- Function: back up the spring of a gas relief valve and stop the valve disc after 8 mm of lift.
- Datum: the underside of a circlip (27 mm outside) on an upright steel guide post of 21.8 mm diameter. The part slides on the post and is pushed up against the circlip.
- Spring: 37 mm outside, 30 mm inside, 68 mm free length, 7.0 N/mm. It must push with 182 N when the valve is shut, and be kept central.
- Valve disc, shut: the spring's lower end rests 45 mm below the datum. The disc's hub, 28 mm outside and 22 mm bore, ends 28 mm below the datum.
- Greatest force: 50 kPa under the 100 mm disc, 0.05 x 7,474 mm² = 374 N, passed on to the circlip.
- Surroundings: air, oil mist and water vapour at 5 to 80 °C. No metal may be electrically floating.
- Yearly need: 300.

Spring seat, centring and lift stop are all round and share one axis, so a single turned piece does the three jobs. It is 6061-T6 bar, left bare: it does not rust in damp gas, needs no plating in a close bore, and stays in metal contact with the circlip.

182 N means 26 mm of compression, so the spring is 42 mm long when shut. That leaves 3 mm of the 45 mm for the flange. The flange is 39 mm across, to back the 37 mm spring. At the hub the spring's 238 N at full lift bends it by only about 5 MPa.

The hub is 28 mm outside, which centres the spring with 1 mm of play all round. Overall height is 20 mm, so its end stands 8 mm above the disc's hub and meets it squarely at full lift. The 22 mm bore has 0.1 mm of play all round on the post, and its 20 mm length keeps it from tilting.

The bore is chamfered only at the hub's end; at the circlip it keeps its full land.

CAD program (FreeCAD, mm):

```python
"""Spring retainer. Its skirt ends the lift of the disc.

Drawn upside down: z = 0 is the face against the circlip, and +z points down the post.
"""

import FreeCAD as App
import Part
from FreeCAD import Vector

BREAK = 0.5  # chamfer on turned edges
GUIDE_BORE = 22
DISC_T = 5
HUB_D = 28
HUB_H = 22
RETAINER_D, RETAINER_T = 39, 3
SPRING_L = 42
LIFT = 8
SKIRT_H = DISC_T + SPRING_L - HUB_H - LIFT


def rims(part, z):
    """The circular edges at height z, from the smallest to the largest."""
    circles = [e for e in part.Edges if isinstance(e.Curve, Part.Circle)]
    return sorted(
        [e for e in circles if abs(e.Curve.Center.z - z) < 0.01],
        key=lambda e: e.Curve.Radius,
    )


diameter = RETAINER_D
thickness = RETAINER_T
height = RETAINER_T + SKIRT_H

part = Part.makeCylinder(diameter / 2, thickness)
part = part.fuse(Part.makeCylinder(HUB_D / 2, height))
part = part.cut(Part.makeCylinder(GUIDE_BORE / 2, height + 2, Vector(0, 0, -1)))
part = part.removeSplitter()
part = part.makeChamfer(BREAK, [*rims(part, height), rims(part, thickness)[-1]])

result = part
Part.show(result)
```
